A welded rail carriage has a sloped wall at each end, which braces its sides and gives access to the inside.

- The side plates' inner faces are 220 mm apart.
- Their sloped edges rise from the datum, the carriage's outer corner, to a point 210 mm further in and 215 mm higher. The wall's outer face lies along these edges.
- At one end a drive motor has to come out through the wall for replacement, about level. Across its socket the motor measures 130 × 158 mm; the socket sits on top, 70 mm from the end that comes out first.
- Behind the wall, midway between the sides, stands a wheel of 150 mm diameter, 70 mm wide. Its centre is 165 mm further in than the datum and 31 mm lower. It runs on a rail, and hooks under the rail's head let the carriage rise by only 1.5 mm.
- The motor first passes a bulkhead, 275 to 285 mm in from the datum. Its opening is 170 mm wide and reaches from 20 to 190 mm above the datum.
- The carriage's end takes 150 J from a buffer below this wall. The wall itself only keeps the sides square.
- The hall is dusty, and hands reach through the wall during service.
- Quantity: 48 a year.

A flat plate does this job, laser-cut from 10 mm S235 and welded in along its edges. The slope is √(210² + 215²) = 300.5 mm long; the plate is 300, which leaves half a millimetre for fitting. Its width is the full 220 between the sides.

The motor sets the window, and has to pass over the wheel. With its socket on top it can't: a window of 140 × 215, which suits the 130 mm body, leaves only √(22² + 208²) − 75 = 134 mm between the wheel and the upper edge, 24 too few for the socket. So the motor comes out on its side, 158 mm wide and 130 high. Across its corners, socket included, it measures at most √(130² + 158²) = 205 mm, so it can be turned between the side plates.

At 170 × 225 the window leaves 6 mm on each side of the turned motor. Its upper edge is 150 + 113 = 263 mm up the slope of 45.7°, and so 263 × sin 45.7° − 10 × cos 45.7° = 181 mm above the datum at the inner face. The wheel's top is at 75 − 31 = 44 mm. That leaves 137 mm for a level motor, 7 more than the body needs; the 15 mm corner radii take 2 of them. Resting on the wheel, the motor reaches from 44 to 174 mm above the datum, which is also within the bulkhead's opening. The wheel stays in place and the carriage needn't be jacked. The service instructions must say that the motor is turned on its side first.

What remains is a closed frame, 25 mm wide at the sides and 37.5 at the ends, which still ties the two side plates together. All edges are broken by 0.3 mm, because people reach through.

CAD program (build123d, mm):

```python
"""Truck slope. The origin is the middle of the outer face, not the carriage's corner; y runs up the slope and z out of the carriage."""

import math
from functools import cache
from build123d import *

CENTRE = [(0, 0)]
CUT = Mode.SUBTRACT
EDGE_BREAK = 0.3  # on the cut edges of plates; most small ones are tumbled instead
TRUCK_L = 1600
TRUCK_W = 240
TRUCK_TOP = 625
NOSE_TOP = 410
SLOPE_Y = 590
SIDE_T = 10
SLOPE_T = 10
INSIDE = TRUCK_W - 2 * SIDE_T
SLOPE_L = math.hypot(TRUCK_L / 2 - SLOPE_Y, TRUCK_TOP - NOSE_TOP)
SLOPE_WINDOW = (170, 225, 15)  # the motor comes out over the wheel, turned on its side


def windows(spots, w, h, r):
    with Locations(*spots):
        RectangleRounded(w, h, r, mode=CUT)


def break_edges(piece, axis=Axis.Z):
    """Chamfers the outline and the openings of a flat plate on both sides, or the sawn ends of a length that lies along axis."""
    chamfer(piece.faces().filter_by(axis).edges(), EDGE_BREAK)


@cache
def make_truck_slope():
    with BuildPart() as slope:
        with BuildSketch():
            Rectangle(INSIDE, int(SLOPE_L))
            windows(CENTRE, *SLOPE_WINDOW)
        extrude(amount=-SLOPE_T)
        break_edges(slope)
    return slope.part


result = make_truck_slope()
```
